We need a removable cover for a service opening in the bottom panel of a benchtop filling robot. Fitters open it to tension a belt and reach some plugs; otherwise it keeps fingers and dirt out.

Measure from the opening's middle. The opening is 152 x 42 mm, long side across the robot. The panel has M4 threads 85 mm to the left and right. Air slots begin 93 mm to the left and must stay open. The base's front edge is 28 mm forward. The panel's underside stands 16.5 mm above the bench, and nothing may touch the bench. The cover carries no load, but oil may drip on it. 100 a year.

A flat plate does this job. I cut it by laser from 1.5 mm galvanised sheet, which needs no paint against drips and no tooling.

The length is 184 mm. That leaves 4.75 mm of metal outside each screw hole and stops 1 mm short of the air slots on the left. The width is 52 mm, a 5 mm overlap on each long side of the opening, and it stays 2 mm inside the base's front edge.

Two 4.5 mm holes, 170 mm apart, take M4 button-head screws. Plate and 2.2 mm heads together hang 3.7 mm below the panel, so 12.8 mm remains above the bench. The corners have a 4 mm radius, because fitters handle the plate. Two screws are enough for a cover without load, and quick to undo.

CAD program (OpenSCAD, mm):

```openscad
// Hatch.

$fn = 96;

PANEL_T = 1.5;
HATCH_SIZE = [184, 52];
HATCH_PITCH = 170;
CLEARANCE = 4.5;  // M4
CORNER_R = 4;
eps = 0.01;

module centred(size, r) {
    offset(r = r)
        square([size[0] - 2 * r, size[1] - 2 * r], center = true);
}

// Covers the opening through which fitters tension a belt and reach some plugs.
module hatch() {
    difference() {
        linear_extrude(PANEL_T)
            centred(HATCH_SIZE, CORNER_R);

        // Clearance holes
        for (x = [-HATCH_PITCH / 2, HATCH_PITCH / 2])
            translate([x, 0, -eps])
                cylinder(d = CLEARANCE, h = PANEL_T + 2 * eps);
    }
}

hatch();
```
